- Closes the control terminals at the top of a switchgear column's front; opens 120°.
- Datum: column's middle, frame's front face, floor.
- Hinges: upright 5 mm pins, 281 left and 16 forward, on brackets whose faces lie at 1908.5 and 2097.5. A 1 mm washer on the upper one carries the door.
- Posts: front faces in the frame's plane, from 280 to 300 out; inner edges rounded to 5.
- Lock: barrel 22 across, 20 over its flats, 255 right, 1958 high. Its cam sits 48 behind the door's face and enters the post 23 behind the frame's.
- An M6 earth stud is welded inside, 215 left, 1985 high.
- Room: heights 1898 to 2103; 25 forward; the next column starts 300 out.
- Load: own weight and a hand's pull. Indoors, IP20.
- 500 a year.

The lock's cam fixes the depth: 48 - 23 puts the door's face 25 before the frame. The door is a pan of 1.5 mm steel, 580 x 194 x 25, cut, folded and powder coated, with the earth stud masked. The folded edges stiffen it and hide the hinge brackets, and the corners close to a seam of 0.2.

The pins pass 5.2 holes in the top and bottom edges, 9 in from the side and 9 behind the face. The outer corner thus swings on a radius of √(9² + 9²) = 12.7 and reaches 294 from the middle, short of the next column at 300.

The hinge side is cut back by 4. At full depth its rear corner would swing on √(9² + 16²) = 18.4 and strike the post, whose rounded edge is only √(4² + 21²) - 5 = 16.4 from the pin. With a cut of 3 the radius would be √(9² + 13²) = 15.8, which leaves only 0.6. That is too little: with ±0.2 on the folded sizes it can grow to √(9.2² + 13.2²) = 16.1, the brackets can sit 0.35 further back by the play of their screws, and the paint takes more, so the door could scrape the post. With the cut of 4 the radius is √(9² + 12²) = 15, which is 1.4 clear. At the worst sizes it is √(9.2² + 12.2²) = 15.3, and the post √(4² + 20.65²) - 5 = 16.0 from the pin, which leaves 0.7 for the paint. The open door's edge stops on the hinge brackets at 122° instead of 120°, which does no harm.

The lock's hole has two flats, so the barrel can't turn with the key.

CAD program (OpenSCAD, mm):

```openscad
// Top door.

$fn = 96;

SHEET = 1.5;
FRONT_W = 580;
FRONT_D = 25;
SKIN_Y = SHEET - FRONT_D;  // inner face of the fronts
TOP_DOOR_Z = [1906, 2100];
PIVOT_IN = 9;
PIVOT = [PIVOT_IN - FRONT_W / 2, PIVOT_IN - FRONT_D];
PIVOT_HOLE = 5.2;
LOCK_X = 255;
LOCK_Z = 1958;
SEAM = 0.2;
eps = 0.01;

// A filled U from y = face to y = edge, its two corners at the face rounded.
module trough(a, b, face, edge, r) {
    hull() {
        for (x = [a + r, b - r])
            translate([x, face + r]) circle(r);
        translate([a, edge - 1]) square([b - a, 1]);
    }
}

// Section of a channel from a to b outside, bent to the inner radius r.
module channel(a, b, face, edge, t, r) {
    difference() {
        trough(a, b, face, edge, r + t);
        trough(a + t, b - t, face + t, edge + eps, r);
    }
}

// An upright sheet with its outer face at y = face and four flanges to y = edge; closed corners leave a seam of 0.2.
module pan(x0, x1, z0, z1, face, edge, t, r) {
    bend = r + t;
    root = face + bend + t;

    translate([0, 0, z0 + bend])
        linear_extrude(height = z1 - z0 - 2 * bend)
            channel(x0, x1, face, edge, t, r);
    translate([x1 - bend, 0, 0])
        rotate([0, -90, 0])
            linear_extrude(height = x1 - x0 - 2 * bend)
                channel(z0, z1, face, edge, t, r);

    // flanges run on into the corners
    for (x = [x0, x1 - t])
        translate([x, root, z0]) cube([t, edge - root, z1 - z0]);
    for (z = [z0, z1 - t])
        translate([x0 + t + SEAM, root, z])
            cube([x1 - x0 - 2 * (t + SEAM), edge - root, t]);
}

// The quarter-turn lock's barrel: 22 across, 20 over its flats.
module lock_section(play) {
    intersection() {
        circle(d = 22 + play);
        square([30, 20 + play], center = true);
    }
}

// Hinged at -x on two pins; its flanges are cut back there to swing clear of the post.
module door(low, high, locks, r = SHEET) {
    difference() {
        pan(-FRONT_W / 2, FRONT_W / 2, low, high, -FRONT_D, 0, SHEET, r);
        translate([-FRONT_W / 2 - eps, -4, low - eps])
            cube([PIVOT[0] + 6 + FRONT_W / 2 + eps, 4 + eps, high - low + 2 * eps]);
        for (z = locks)
            translate([LOCK_X, SKIN_Y + eps, z])
                rotate([90, 0, 0])
                    linear_extrude(height = SHEET + 2 * eps)
                        lock_section(0.3);
    }
}

module with_pivot_holes(low, high) {
    difference() {
        children();
        translate([PIVOT[0], PIVOT[1], low - eps])
            cylinder(d = PIVOT_HOLE, h = high - low + 2 * eps);
    }
}

with_pivot_holes(TOP_DOOR_Z[0], TOP_DOOR_Z[1])
    door(TOP_DOOR_Z[0], TOP_DOOR_Z[1], [LOCK_Z]);
```
